Six power stages in a row feed each processor socket on our server board. They lose 0.9 W each and need cooling; there are two rows per board, 6,000 a year.

Take the row's middle as datum, on top of the stages. Each stage is 6 x 6 mm, at 8.2 mm pitch, 1.5 mm above the board. A soft thermal pad, 9 x 50 x 0.5 mm, goes between them and your part. The board has a 3.2 mm hole 34 mm either side of the middle, on the row's line, for holding the part down. A memory socket begins 6 mm to one side of that line. Air flows along the row and may be at 55 °C. Keep the stages below 110 °C. The hold-down should press evenly and lightly, since the stages are only soldered on.

The heat is 6 x 0.9 = 5.4 W, and the air runs lengthwise, so straight fins along the row suit it. I saw it from an extruded 6063 aluminium profile: 10 mm wide, 76 long, 12 high, with a 2 mm base and three 1.2 mm fins. At 5 mm from the centre line it clears the memory socket by 1 mm.

The surface is about 5,000 mm². If the air carries off 30 W/m²K, the sink runs 5.4 / (30 x 0.005) = 36 K above it. The pad adds about 4 K, so the stages reach some 95 °C. That coefficient needs a test.

Sprung push pins hold it, about 4 N each, through 3.2 mm holes in the base. Their heads are 6 mm across, so I mill the middle fin away over the last 8 mm at each end. The outer fins stand 7.6 mm apart there and can stay. Four cross cuts, 2 mm wide and 5 mm deep, notch the fins. The part is anodised.

The part in FreeCAD (millimetres):

```python
"""Regulator sink. Its underside, at z = 0, lies on the pad, 0.5 mm above the datum; the row runs along y."""

import FreeCAD as App
import Part
from FreeCAD import Vector

VRM_SINK = (10, 76, 2, 12, 1.2, 3)
CROSS_CUT = 2
VRM_CUTS = (-16, -5.5, 5.5, 16)
PUSH_PIN_Y = (-34, 34)
PIN_ROOM = 8
VRM_CUT_DEPTH = 5
PUSH_PIN_HOLE = 3.2

width, length, base, height, fin, count = VRM_SINK

pitch = (width - fin) / (count - 1)
fins = [
    Part.makeBox(fin, length, height - base, Vector(-width / 2 + i * pitch, -length / 2, base))
    for i in range(count)
]
cross_cuts = [
    Part.makeBox(
        width, CROSS_CUT, VRM_CUT_DEPTH,
        Vector(-width / 2, y - CROSS_CUT / 2, height - VRM_CUT_DEPTH),
    )
    for y in VRM_CUTS
]
pin_rooms = [
    Part.makeBox(4, 2 * PIN_ROOM, height - base, Vector(-2, y - PIN_ROOM, base))
    for y in (-length / 2, length / 2)
]
pin_holes = [
    Part.makeCylinder(PUSH_PIN_HOLE / 2, base, Vector(0, y, 0))
    for y in PUSH_PIN_Y
]

plate = Part.makeBox(width, length, base, Vector(-width / 2, -length / 2, 0))
result = plate.multiFuse(fins).removeSplitter()
for tool in cross_cuts + pin_rooms + pin_holes:
    result = result.cut(tool)
result = result.removeSplitter()

Part.show(result)
```
